- A hand-operated vacuum clamp turns on three permanent pins: two at its hinge, one at its closing bolt. One design should serve all three.
- Outer cheeks: 16 mm over their outer faces, holes Ø4.1, countersunk 90° to Ø4.8 on both sides.
- At the hinge: a link 2.5 mm thick with a Ø4.2 hole, central in a 2.65 mm slit. It pulls with 1,130 N.
- At the bolt: an eye 5.2 mm thick with a Ø4.2 hole, central in a 5.8 mm fork. It pulls with 1,000 N.
- Link and eye must still turn freely after fitting, and gloves must not catch on the ends.
- Clean-room air, up to 150 °C, no coatings.
- 60,000 a year, fitted by hand at a bench.

Bending settles the material. At the hinge, with the reactions taken at mid-cheek, the moment is 565 N × 4.0 mm = 2,260 N·mm. On a Ø4 shank that is 360 MPa, too much for soft 304. Quarter-hard 304 wire yields at 515 MPa or more and can still be headed.

One head is cold formed. The other is spun from the tail at assembly, against a depth stop, so that the shank does not swell and squeeze the cheeks onto the link or eye.

Both heads are alike: a cone that fills the countersink to Ø4.8, then a flat disc only 0.5 mm proud with its edge rounded R0.3. Such small heads need little upsetting and leave nothing for a glove to catch. They only have to keep the pin in place, as the load runs across it.

The part in FreeCAD (millimetres):

```python
"""Rivet. As set, with a low flat head at each end."""

import FreeCAD as App
import Part
from FreeCAD import Vector

WIDTH = 16
RIVET_D = 4
HEAD_D = 4.8  # it fills a 90 degree countersink
HEAD_H = 0.5
HEAD_EDGE_R = 0.3

shank, head, face = RIVET_D / 2, HEAD_D / 2, WIDTH / 2
top = face + HEAD_H
half = [(shank, face - (head - shank)), (head, face), (head, top), (0, top)]
points = [Vector(x, 0, z) for x, z in half]
points += [Vector(x, 0, -z) for x, z in reversed(half)]
profile = Part.Face(Part.makePolygon(points + [points[0]]))
rivet = profile.revolve(Vector(0, 0, 0), Vector(0, 0, 1), 360)

# the outer rim of each head
rims = [e for e in rivet.Edges
        if isinstance(e.Curve, Part.Circle) and abs(abs(e.CenterOfMass.z) - top) < 1e-4]
rivet = rivet.makeFillet(HEAD_EDGE_R, rims)

result = rivet
Part.show(result)
```
